Round the lens of an instant camera sits a ring that the user turns to choose an effect, driving a ring-shaped encoder. With heights taken from the camera's front panel, that encoder is 42 mm across and 2.6 mm high, and its rotor has a 31.3 mm bore, 30.1 mm across its flat. The lens barrel passes through as a tube of at most 26.2 mm, and is screwed on last; its flange, 53.8 mm across, has its underside at 4.7 mm and its top at 7.8 mm. The panel is 83 mm wide, fingers supply the only load, and 300,000 rings a year are wanted.

The barrel's flange can hold the ring, so the ring needs no fastener of its own. A 1.5 mm web, from 3.0 to 4.5 mm height, runs between encoder and flange. It clears the encoder by 0.4 mm and the flange by 0.2 mm; with the 0.2 mm below the rim, the end play is 0.4 mm.

From the web a 31 mm stem, 29.8 mm across its flat, reaches down into the rotor. The 26.45 mm bore clears the barrel's tube and leaves about 1.1 mm of wall behind the flat.

The rim is 58 mm across, about 59 mm over its ribs, and rises to 6.2 mm. It hides the encoder below and surrounds the flange above, in recesses 55 mm wide. Sixty upright ribs give grip.

ABS, moulded and painted, suits a part that carries only finger force.

CAD program (CadQuery, mm):

```python
"""Lens ring."""

from math import radians, sqrt, tan
import cadquery as cq

WALL = 1.5
ENCODER_H = 2.6
RING_H = 6.2
RING_D = 58
RING_STEM = 31
RING_FLAT = 1.2
BARREL_D = 26
DRAFT = tan(radians(1))

web = ENCODER_H + 0.4
outer = RING_D / 2
inner = (RING_D - 3) / 2

# rim and web, with 1 degree of draft
ring = (
    cq.Workplane("XZ")
    .polyline(
        [
            (0, web),
            (inner - (web - 0.2) * DRAFT, web),
            (inner, 0.2),
            (outer, 0.2),
            (outer - (RING_H - 0.2) * DRAFT, RING_H),
            (inner, RING_H),
            (inner - (RING_H - web - WALL) * DRAFT, web + WALL),
            (0, web + WALL),
        ]
    )
    .close()
    .revolve(360, (0, 0), (0, 1))
)

# grip ribs
rib = cq.Solid.makeCone(0.6, 0.5, RING_H - 1)
ribs = (
    cq.Workplane("XY", origin=(0, 0, 0.2))
    .polarArray(RING_D / 2 - 0.15, 0, 360, 60)
    .eachpoint(lambda loc: rib.moved(loc))
)

# stem that measures RING_STEM - RING_FLAT across its flat, which faces +y
flat_y = RING_STEM / 2 - RING_FLAT
flat_x = sqrt((RING_STEM / 2) ** 2 - flat_y**2)
stem = (
    cq.Workplane("XY", origin=(0, 0, 0.2))
    .moveTo(-flat_x, flat_y)
    .threePointArc((0, -RING_STEM / 2), (flat_x, flat_y))
    .close()
    .extrude(web - 0.2)
)

bore = cq.Workplane("XY").circle((BARREL_D + 0.45) / 2).extrude(6)

result = ring.union(ribs).union(stem).cut(bore)
```
